An H14 filter for a cleanroom air shower is built up from a bought pleated pack, 50 mm deep, potted into a frame of 1,220 × 610 × 70 mm outside, and this part is the frame's 610 mm side, needed 500 times a year. It meets the long sides at 45° corners, holds the pack's edge, and on its back carries a sponge gasket 15 mm wide that lies 2 mm in from the outside and seals round a window whose edge is 20 mm in. Clamps press only on the long sides, with about 2,700 N in all, so this side must pass on the gasket's push of some 0.75 N per mm without bending away from it; it stands in filtered air and must shed nothing.

The frame has to be a trough for the potting and a stiff beam behind the gasket. A channel with its legs turned inward does both: 70 mm deep, legs 18 mm, wall 1.5 mm. It is 6063-T6, sawn from stock with 45° mitres and anodised, so that no bare metal dusts off into the clean air. The corners are glued and the pack is potted in, so the bar needs no holes.

The gasket covers 2 to 17 mm from the outside, so an 18 mm leg backs its full width. The leg also ends 2 mm short of the window's edge and takes nothing from the air's way.

No clamp bears on this side, so it spans from corner to corner. With about 101,000 mm⁴ it bends by 5 × 0.75 × 591⁴ / (384 × 70,000 × 101,000) = 0.17 mm, little beside the gasket's 2 mm of squeeze.

The part in build123d (millimetres):

```python
"""HEPA short bar."""

from build123d import *

HEPA_H = 610
HEPA_D = 70
HEPA_RIM = 18
HEPA_T = 1.5


def outline(points, corners=()):
    """A closed sketch through the points; corners are (point, radius)."""
    with BuildSketch() as sketch:
        with BuildLine():
            Polyline(*points, close=True)
        make_face()
        for corner, radius in corners:
            fillet(sketch.vertices().sort_by_distance(Vector(corner))[0], radius)
    return sketch.sketch


def channel(width, legs, wall):
    """Section of a channel: its back on the y axis, its legs along x."""
    return outline([(0, 0), (legs, 0), (legs, wall), (wall, wall), (wall, width - wall), (legs, width - wall), (legs, width), (0, width)])


def block(xs, ys, zs, mode=Mode.ADD):
    """A box between the limits."""
    with Locations((sum(xs) / 2, sum(ys) / 2, sum(zs) / 2)):
        Box(*(abs(b - a) for a, b in (xs, ys, zs)), mode=mode)


def mitred(section, length, webs=()):
    """A bar along z, mitred at both ends; its long side is x = 0. On folded bars the webs (x from, x to, y from, y to) are cut square."""
    with BuildPart() as bar:
        extrude(section, length / 2, both=True)
        for s in (1, -1):
            split(bisect_by=Plane((0, 0, s * length / 2), z_dir=(1, 0, s)), keep=Keep.BOTTOM)
            for x0, x1, y0, y1 in webs:
                block((x0, x1), (y0, y1), (s * (length / 2 - x1), s * length / 2), Mode.SUBTRACT)
    return bar.part


length = HEPA_H
depth = HEPA_D
rim = HEPA_RIM
wall = HEPA_T

with BuildPart() as p:
    add(Plane.YZ * mitred(channel(depth, rim, wall), length))

result = p.part
```
